Design the top cover of a mopping robot. Datum: body centre at floor level; its face is at z 60.

It stands on the shell at z 55.5, outside an upstand 197.3 mm square (R69.6) that reaches z 57.4, but only z 56.2 within a round-ended area, 77.4 x 36.4, at (0, 83). Shell ledges at z 49, in 6 mm sockets at (±73, ±73) and (±44, 91), take 2.6 mm screws from below.

At (0, −79) sits a round-ended button, 33 x 23, trapped from below; its board's top is at z 49.6, screwed at x ±24.5. At (0, 83) a round-ended plate, 73 x 32 x 1.8, lies flush and lifts off by fingernail; its 4 mm wide hooks at x ±32.7 catch outward at z 51. Below it, a 4 mm foam ring, opening 67.2 x 24.8 and 4 wide, lies on z 48.2 and wants 30 % squeeze to keep water in.

A gearbox reaches z 56.8 over x −28 to 93, y ±28. A hand leans on the centre with 100 N. Yearly need: 100,000.

A wide, flat cover that carries a hand wants depth, but the gearbox leaves only 3.2 mm under the face. I use 2.4 mm of ABS, moulded, which leaves a gap of 0.8 mm; a panel that sags further rests on the gearbox. Ribs 3 to 4 mm deep run only where the gearbox isn't.

The skirt is 202.6 mm square and stands outside the upstand, so water drips off outside it. Six bosses reach down to the shell's ledges, and two more carry the button's board.

Round the lift-off plate's opening a collar goes down to z 51. That squeezes the foam from 4 to 2.8 mm, the 30 % asked, and walls the wet space off. Short ribs at its ends are the catches for the plate's hooks. A notch 14 mm wide behind the plate lets a fingernail under it. The button's hole has 0.2 mm of play all round.

CAD program (build123d, mm):

```python
"""Top panel."""

import math
from build123d import *

HEIGHT = 60
BODY = 230  # across the wall's foot
CORNER_R = 86
WALL = 2.4  # shell, panel and tray
THIN = 1.8  # inner mouldings
RIB = 1.4
DRAFT = 1
FINE_DRAFT = 0.6  # ribs, bosses and bores
PLAY = 0.2
GROOVE_Z = 55.5
PANEL_INSET = 13.7
CEILING_Z = HEIGHT - WALL
PILOT_D, PILOT_DEEP = 2.1, 7.5
BOSS_D = 5.6
PANEL_SCREWS = [(73, 73), (-73, 73), (-73, -73), (73, -73), (44, 91), (-44, 91)]  # the last two hold the panel down on the tank's gasket
PANEL_BOSS_Z = 49
BUTTON_Y, BUTTON_L, BUTTON_W = -79, 33, 23
BEZEL, BEZEL_DEEP = 2, 0.6
KEY_BOARD_TOP = 49.6
KEY_SCREW_X = 24.5
MIST_Y = 83
PLATE_L = 73
PLATE_W = 32
PLATE_T = 1.8
PLATE_LEDGE = 3.2
HATCH_L, HATCH_W = PLATE_L - 2 * PLATE_LEDGE, PLATE_W - 2 * PLATE_LEDGE
NOTCH_W, NOTCH_DEEP = 14, 2.6  # a fingernail gets under the plate
PLATE_HOOK_W = 4
CATCH_DEEP = 9  # from the outer face to where the hooks catch
COLLAR_Z = HEIGHT - CATCH_DEEP  # the hatch's collar reaches down to the tank's gasket
PLATE_HOOK_X = PLATE_L / 2 - PLATE_LEDGE - 0.6
UP = (Align.CENTER, Align.CENTER, Align.MIN)
CUT = Mode.SUBTRACT
KEY_SCREWS = [(side * KEY_SCREW_X, BUTTON_Y) for side in (1, -1)]


def plan(inset, z):
    """The body's outline at height z, smaller all round by inset."""
    with BuildSketch(Plane.XY.offset(z)) as sketch:
        RectangleRounded(BODY - 2 * inset, BODY - 2 * inset, CORNER_R - inset)
    return sketch.sketch


def oblong(length, width, z, at=(0, 0)):
    with BuildSketch(Plane.XY.offset(z)) as sketch:
        with Locations(at):
            SlotOverall(length, width)
    return sketch.sketch


def oblong_rect(length, width, z, at=(0, 0), angle=0, r=0):
    with BuildSketch(Plane.XY.offset(z)) as sketch:
        with Locations(at):
            RectangleRounded(length, width, r, rotation=angle) if r else Rectangle(length, width, rotation=angle)
    return sketch.sketch


def posts(places, d, root, tip, mode=Mode.ADD, draft=FINE_DRAFT):
    """Round bosses or cored holes, d across at their tip and wider toward their root."""
    wide = d / 2 + abs(tip - root) * math.tan(math.radians(draft))
    with Locations(*[(x, y, min(root, tip)) for x, y, *_ in places]):
        if not draft:
            Cylinder(d / 2, abs(tip - root), align=UP, mode=mode)
        else:
            Cone(*((wide, d / 2) if tip > root else (d / 2, wide)), abs(tip - root), align=UP, mode=mode)


def holes(places, d, z0, z1):
    posts(places, d, z0, z1, CUT, draft=0)


def lead_ins(places, d, z, way, size=0.4):
    """Chamfers at the mouths of holes that run from z, up (1) or down (-1)."""
    posts(places, d, z, z + way * size, CUT, draft=45)


def pilots(places, z, way, deep=PILOT_DEEP):
    holes(places, PILOT_D, z, z + way * deep)
    lead_ins(places, PILOT_D, z, way, 0.25)


def rib(a, b, root, tip, thick=RIB):
    middle, angle = ((a[0] + b[0]) / 2, (a[1] + b[1]) / 2), math.degrees(math.atan2(b[1] - a[1], b[0] - a[0]))
    extrude(oblong_rect(math.dist(a, b), thick, root, middle, angle), tip - root, taper=FINE_DRAFT)


def nail_notch():
    with BuildPart(mode=Mode.PRIVATE) as notch:
        extrude(oblong_rect(NOTCH_W, 6, HEIGHT, (0, MIST_Y + PLATE_W / 2 + 2)), -NOTCH_DEEP, taper=DRAFT)
    return notch.part


ledge_z = HEIGHT - PLATE_T
mist, button = (0, MIST_Y), (0, BUTTON_Y)
with BuildPart() as panel:
    extrude(plan(PANEL_INSET, GROOVE_Z), HEIGHT - GROOVE_Z, taper=DRAFT)
    fillet(panel.edges().group_by(Axis.Z)[-1], 0.8)
    extrude(plan(PANEL_INSET + WALL, GROOVE_Z), CEILING_Z - GROOVE_Z, taper=DRAFT, mode=CUT)
    # ribs keep clear of the gearbox
    for side in (1, -1):
        rib((-80, side * 58), (80, side * 58), CEILING_Z, CEILING_Z - 4)
        rib((-80, side * 34), (80, side * 34), CEILING_Z, CEILING_Z - 4)
        for x in (-64, -32, 32, 64):
            rib((x, side * 34), (x, side * 58), CEILING_Z, CEILING_Z - 3)
    for x in (-64, -32):
        rib((x, -34), (x, 34), CEILING_Z, CEILING_Z - 3)
    # seat of the mist plate, with a nail notch behind it
    extrude(oblong(PLATE_L + 3.4, PLATE_W + 3.4, CEILING_Z, mist), ledge_z - THIN - CEILING_Z)
    extrude(oblong(PLATE_L + 2 * PLAY, PLATE_W + 2 * PLAY, HEIGHT, mist), -PLATE_T, mode=CUT)
    # the hatch's collar walls the filler off from the inside
    extrude(oblong(HATCH_L + 2 * RIB, HATCH_W + 2 * RIB, ledge_z - THIN, mist), COLLAR_Z - ledge_z + THIN, taper=FINE_DRAFT)
    extrude(oblong(HATCH_L + 0.1, HATCH_W + 0.1, COLLAR_Z, mist), ledge_z - COLLAR_Z, taper=FINE_DRAFT, mode=CUT)
    for x in (PLATE_HOOK_X + 1, -PLATE_HOOK_X - 1):  # the plate's hooks catch under these
        rib((x, MIST_Y - PLATE_HOOK_W / 2 - 1), (x, MIST_Y + PLATE_HOOK_W / 2 + 1), ledge_z, COLLAR_Z, THIN)
    add(nail_notch(), mode=CUT)
    extrude(oblong(BUTTON_L + 2 * BEZEL, BUTTON_W + 2 * BEZEL, HEIGHT, button), -BEZEL_DEEP, mode=CUT)
    extrude(oblong(BUTTON_L + 2 * PLAY, BUTTON_W + 2 * PLAY, HEIGHT, button), -WALL, mode=CUT)
    posts(PANEL_SCREWS, BOSS_D, CEILING_Z, PANEL_BOSS_Z)
    pilots(PANEL_SCREWS, PANEL_BOSS_Z, 1, CEILING_Z - PANEL_BOSS_Z)
    posts(KEY_SCREWS, BOSS_D, CEILING_Z, KEY_BOARD_TOP)
    pilots(KEY_SCREWS, KEY_BOARD_TOP, 1, CEILING_Z - KEY_BOARD_TOP)

result = panel.part
```
